- Drives the rack that lifts a toy robot's arm. Two a robot, 120,000 a year.
- Datum: the servo's output axis and its front face.
- Servo shaft: 15-tooth spline, nominally 3.0 mm over the tips and 2.6 at the roots, 2.5 long. It is made 0.02 over these diameters, for a press fit, and has no screw.
- Rack: nylon, module 0.5, 20 degrees, 1.7 wide, starting 0.1 in front of the servo's face. Its reference line is 3.15 from the axis, its tips 2.65. It moves 8.36 while the servo turns 160 degrees.
- Torque: 0.035 N m with the servo stalled.
- Room: a pocket 7.8 mm in diameter, ending 2.3 in front of the servo's face. Over the shaft it is open to 2.7.
- Runs for years on its first grease, in a closed arm.

A travel of 8.36 mm in 160 degrees means a pitch radius of 3 mm, so 12 teeth at module 0.5. Twelve plain teeth would be undercut. The limit is 17, which calls for a shift of 5/17 = 0.29 module. I use 0.3, and that matches the rack's 3.15 mm line.

Acetal runs well against nylon, and moulding gives the teeth and the splined bore in one shot. With no screw on the shaft, the bore has the spline's nominal size and is pressed on, with a chamfer to start it.

The pinion is 2 mm wide, a little more than the rack. Stalled, a tooth carries 35 / 3 = 11.7 N. With sharp corners and all of it at the tip, 1.125 mm above a root 0.82 mm thick, the root would see about 58 MPa, and the corners would raise that by half or more, to at least 87. Acetal yields at around 65. The corners therefore have a radius of 0.15 mm, which still clears the rack's tips. The worst section is then 0.875 mm thick, 1.07 mm below the tip, and sees about 49 MPa. Even the rounded corner raises this by over a third, to about 67, so this is a weak spot, and stall life has to be tested.

The part in CadQuery (millimetres):

```python
"""Lift pinion. Involute teeth, shifted against undercut; one points along -y. z = 0 is its rear face, 0.1 in front of the servo's front face."""

import math
import cadquery as cq

MICRO_SPLINE = (3, 2.6, 15)
MODULE = 0.5
PRESSURE_ANGLE = 20
PINION_TEETH = 12
PINION_SHIFT = 0.3
PINION_WIDE = 2
ROOT_FILLET = 0.15  # radius of the corners at the teeth's roots, which are near yield in a stall
UP = cq.Vector(0, 0, 1)


def sin(degrees):
    return math.sin(math.radians(degrees))


def cos(degrees):
    return math.cos(math.radians(degrees))


def tan(degrees):
    return math.tan(math.radians(degrees))


def lead_in(mouth, way, d, size=0.4):
    """The chamfer at the mouth of a bore that runs along way."""
    return cq.Workplane(obj=cq.Solid.makeCone(d / 2 + size, d / 2, size, cq.Vector(mouth), way))


def spline(plane, length, more=0.0, sizes=MICRO_SPLINE):
    """A servo's output spline, or with more its socket."""
    *across, teeth = sizes
    points = [((across[k % 2] / 2 + more) * cos(180 * k / teeth), (across[k % 2] / 2 + more) * sin(180 * k / teeth)) for k in range(2 * teeth)]
    return cq.Workplane(plane).polyline(points).close().extrude(length)


PITCH_R, RACK_PITCH = MODULE * PINION_TEETH / 2, math.pi * MODULE
RACK_LINE = PITCH_R + PINION_SHIFT * MODULE

base, tip, root = PITCH_R * cos(PRESSURE_ANGLE), RACK_LINE + MODULE, RACK_LINE - 1.25 * MODULE
lean = math.degrees(math.asin(ROOT_FILLET / (root + ROOT_FILLET)))  # from the flank to the fillet's end on the root circle
foot = (root + ROOT_FILLET) * cos(lean)  # where the fillet meets the flank


def flank(r, middle, way):
    involute = [math.degrees(math.tan(a) - a) for a in (math.acos(base / max(r, base)), math.radians(PRESSURE_ANGLE))]
    angle = middle + way * (math.degrees((RACK_PITCH / 4 + PINION_SHIFT * MODULE * tan(PRESSURE_ANGLE)) / PITCH_R) + involute[1] - involute[0])
    return r * cos(angle), r * sin(angle)


radii, pitch = [base + (tip - base) * k / 4 for k in range(5)], 360 / PINION_TEETH

outline = cq.Workplane("XY").moveTo(*flank(root, -90 - lean, -1))
for middle in (k * pitch - 90 for k in range(PINION_TEETH)):
    outline = (
        outline
        .radiusArc(flank(foot, middle, -1), ROOT_FILLET)
        .lineTo(*flank(base, middle, -1))
        .spline([flank(r, middle, -1) for r in radii[1:]], includeCurrent=True)
        .radiusArc(flank(tip, middle, 1), -tip)
        .spline([flank(r, middle, 1) for r in radii[-2::-1]], includeCurrent=True)
        .lineTo(*flank(foot, middle, 1))
        .radiusArc(flank(root, middle + lean, 1), ROOT_FILLET)
        .radiusArc(flank(root, middle + pitch - lean, -1), -root)
    )

pinion = (
    outline.close()
    .extrude(PINION_WIDE)
    .cut(spline("XY", PINION_WIDE, 0, MICRO_SPLINE))
    .cut(lead_in((0, 0, 0), UP, MICRO_SPLINE[1] - 0.1))
)

result = pinion
```
